- Holds a drone's folded arm against the frame during road transport, and lets it go by hand.
- Datum: the rail's flat outer face at its mid-height. The face is 57 mm high, with M4 threads 17 mm below and 5 mm above the datum.
- The arm is a 40 mm round tube. Its centre passes 73.6 mm out from the face and 59.1 mm above the datum.
- The tube runs along the rail but slopes 7° to it. It arrives from outside, nearly level.
- Release pull by hand: 50 to 80 N.
- Two of the four hang upside down, for arms that fold low. Each arm's hinge bears its weight.
- Sun, mud, spray chemicals, 0 to 40 °C.
- 1,200 a year.

The clip must spring open each time and yet carry the tube well away from the rail. Glass-filled nylon does both in one moulding, with no separate spring or pad.

The bore is 40.4 mm. A floor under the tube runs 8 mm past its centre, so the arm lands on it. In the two clips that hang upside down the floor lies above the tube; there the hinge, not the jaw, bears the arm. The upper jaw, 4.5 mm thick at the middle of its width and 2.4 mm at the edges, has a lip 3 mm below the top of the bore and must lift to let the tube past. I estimate that this gives the wanted pull; moulded samples must confirm it.

From its middle the bore widens by 1.9 mm in radius toward each end of the 26 mm width. That is about 8°, so the sloping tube lies in it without twisting the clip, and the same flare frees the mould, which parts in the middle. Two openings in the bracket leave struts of moderate thickness. The 6 mm foot takes both screws.

The part in CadQuery (millimetres):

```python
"""Arm clip."""

import math
import cadquery as cq

ROTOR_X, ROTOR_Y = 785, 820
ARM_Z, ARM_ANGLE = 565, 51
CORNERS = {"front left": (-1, -1), "front right": (-1, 1), "rear left": (1, -1), "rear right": (1, 1)}
RAIL_OUT = 193
CLIP_X, CLIP_W, CLIP_FOOT, CLIP_SCREWS = 143, 26, 6, (-17, 5)
CLIP_WALL = 4.5
CLIP_BITE = 3
JOINT_S = 24
HINGE_T = 34
HINGE_ROLL = 9
TUBE_D = 40


def sin(angle):
    return math.sin(math.radians(angle))


def cos(angle):
    return math.cos(math.radians(angle))


def outline(points, x=0, y=0):
    """A closed wire through (x, y)."""
    return cq.Wire.makePolygon([cq.Vector(x + px, y + py, 0) for px, py in points], close=True)


def prism(wire, height, draft):
    """A flat outline raised to a height, narrowing toward its top by its draft."""
    top = wire.offset2D(-height * math.tan(math.radians(draft)), "intersection")[0]
    return cq.Workplane(obj=cq.Solid.makeLoft([wire, top.translate(cq.Vector(0, 0, height))], True))


ARM_L = (ROTOR_Y - RAIL_OUT) / sin(ARM_ANGLE)
ARM_X = ROTOR_X - ARM_L * cos(ARM_ANGLE)
FOLD = 180 - math.degrees(math.atan(math.tan(math.radians(ARM_ANGLE)) / cos(HINGE_ROLL)))


def heading(corner):
    i, j = CORNERS[corner]
    return math.degrees(math.atan2(j * sin(ARM_ANGLE), i * cos(ARM_ANGLE)))


def arm_at(corner):
    i, j = CORNERS[corner]
    return cq.Location((i * ARM_X, j * RAIL_OUT, ARM_Z), (0, 0, 1), heading(corner))


def hinge_at(corner):
    """The pins lean, so that the front arms fold upward and the rear ones downward."""
    i, j = CORNERS[corner]
    return arm_at(corner) * cq.Location((0, 0, 0), (1, 0, 0), -i * HINGE_ROLL if i == j else 180 + i * HINGE_ROLL)


def point(place, x, y, z):
    return cq.Vector(*(place * cq.Location((x, y, z))).toTuple()[0])


def folded_arm():
    """Where the folded front arm crosses its clip: out from the rail, and above the rail's middle."""
    place = (
        hinge_at("front right")
        * cq.Location((JOINT_S, HINGE_T, 0), (0, 0, 1), FOLD)
        * cq.Location((0, -HINGE_T, 0))
    )
    start = point(place, 0, 0, 0)
    way = point(place, 1, 0, 0) - start
    spot = start + way * ((CLIP_X - start.x) / way.x)
    return spot.y - RAIL_OUT, spot.z - ARM_Z


CLIP_AT, CLIP_BORE = folded_arm(), TUBE_D / 2 + 0.2


def clip_moulding():
    """x out from the rail, y up. The upper jaw springs over the arm; the draft of the jaws lets the sloping arm lie in them."""
    x, y = CLIP_AT
    lip = CLIP_BORE - CLIP_BITE
    half, through = CLIP_W / 2, CLIP_W / 2 + 1
    body = outline([(0, -26), (CLIP_FOOT, -26), (CLIP_FOOT, 13), (x - 6, y - CLIP_BORE - 2), (x - CLIP_BORE - 2, y + 2), (0, 28)])
    ring = cq.Wire.makeCircle(CLIP_BORE + CLIP_WALL, cq.Vector(x, y, 0), cq.Vector(0, 0, 1))
    windows = [
        outline([(4, 16.5), (33, 27), (29, 41), (4, 25.5)]),
        outline([(37, 29), (60.5, 38), (52, 46), (47.5, 55), (32.5, 44)]),
    ]
    mouth = outline(
        [(0, 0), (1, -CLIP_BORE), (8, -CLIP_BORE - 0.5), (8, -30), (30, -30), (30, lip + 8), (13, lip), (0, lip)], x, y
    )
    bore = cq.Solid.makeCone(CLIP_BORE, CLIP_BORE + 2, through, cq.Vector(x, y, 0), cq.Vector(0, 0, 1))

    # one half, from the middle plane up
    clip = prism(body, half, 1).union(prism(ring, half, 1))
    for window in windows:
        clip = clip.cut(prism(window, through, -1))
    clip = clip.cut(cq.Workplane(obj=bore)).cut(prism(mouth, through, -8))
    return clip.union(clip.mirror("XY"))


screw_holes = (
    cq.Workplane("YZ", origin=(-1, 0, 0))
    .pushPoints([(z, 0) for z in CLIP_SCREWS])
    .circle(4.5 / 2)
    .extrude(CLIP_FOOT + 2)
)

result = clip_moulding().cut(screw_holes)
```
